Moving head of a silicone dispensing valve: down is open, up is shut. Origin: the seat's lower face, on the axis.

- The acetal seat is 5 mm thick and has a 6 mm bore, opened to 7 mm at its lower face by a 45° chamfer 0.5 mm high.
- Below it is a 10 mm chamber, 16 mm deep. The stroke is 4 mm.
- The rod, 4 mm in diameter, comes down through the seat. When shut, its M3 tip starts at z 1.5 and ends at z −4.
- An air cylinder pulls the head shut with up to 120 N.
- Closing must draw at least 10 mm³ of glue back, so that the needle doesn't drip.
- When open, it shouldn't choke the flow more than the seat's bore does.
- It has to come off the rod for cleaning.
- 300 a year.

Drawing glue back needs a piston, sealing needs a cone, and this head has both. A plug of 5.94 mm enters the 6 mm bore 0.5 mm before the 45° cone meets the seat's chamfer. Over that last half millimetre it sweeps about 14 mm³.

The cone bears between 6 and 7 mm diameter, on about 10 mm² seen along the axis. At 120 N that is 12 MPa, which acetal takes.

The body is 8 mm across. In the 10 mm chamber it leaves a ring of 28 mm², 1 mm wide. In the seat's bore the 4 mm rod leaves a ring just as wide, but of only 16 mm². At equal width, a glue that thins under shear, as silicone does, loses pressure roughly in proportion to length over the root of mean diameter: 9/√9 = 3 round the body, 5/√5 = 2.2 in the bore. So the body chokes the flow about a third more than the bore does, and misses the need. From 1 mm below the cone down, it must be turned to 6 mm, with its flats 5 mm apart. The ring there is 2 mm wide, and the loss falls roughly with the square of the width: 1/√9 + 8/(4√8) = 1.0, less than in the bore. The head is 11 mm long, so 2.5 mm remains below it when open.

Turned from 303 stainless bar, it has a blind M3 thread, so glue can't leak through along the rod. Two flats, 7 mm apart, on the lowest 4 mm take a spanner.

The part in build123d (millimetres):

```python
"""Valve poppet. z = 0 is its top, which stands 1.5 above the seat's lower face when shut."""

from collections import namedtuple
from build123d import *

PITCH = {3: 0.5, 4: 0.7, 5: 0.8, 6: 1.0, 8: 1.25}  # ISO 261, coarse
HIGH = (Align.CENTER, Align.CENTER, Align.MAX)
BOTH = (-1, 1)
SEAT_BORE = 6
ROD_TIP = 3
POPPET_D = 8
POPPET_L = 11
POPPET_PLUG = SEAT_BORE - 0.06
POPPET_THREAD = 6.5
Flats = namedtuple("Flats", "d across zs")  # for a spanner
POPPET_FLATS = Flats(POPPET_D, 7, (-POPPET_L, 4 - POPPET_L))


def bore(d, depth):
    Cylinder(d / 2, depth, align=HIGH, mode=Mode.SUBTRACT)


def blind_thread(m, depth):
    bore(m, depth)
    bore(m - PITCH[m], depth + 3 * PITCH[m])


def slab(xs, ys, zs, mode=Mode.ADD):
    """A box between two x, two y and two z."""
    with Locations((sum(xs) / 2, sum(ys) / 2, sum(zs) / 2)):
        Box(*(abs(b - a) for a, b in (xs, ys, zs)), mode=mode)


def spanner_flats(d, across, zs):
    for s in BOTH:
        slab(about(d), (s * across / 2, s * d), zs, Mode.SUBTRACT)


def turned(*outline):
    """Adds the outline of (diameter, z), turned about z."""
    with BuildPart() as ring:
        with BuildSketch(Plane.XZ):
            Polygon(*[(d / 2, z) for d, z in outline], align=None)
        revolve(axis=Axis.Z)
    add(ring.part)


def about(size, middle=0):
    return middle - size / 2, middle + size / 2


cone = (POPPET_D - POPPET_PLUG) / 2
with BuildPart() as poppet:
    turned((0, -POPPET_L), (POPPET_D, -POPPET_L), (POPPET_D, -2), (POPPET_PLUG, cone - 2), (POPPET_PLUG, -0.5), (POPPET_PLUG - 0.5, 0), (0, 0))
    blind_thread(ROD_TIP, POPPET_THREAD)
    spanner_flats(*POPPET_FLATS)

result = poppet.part
```
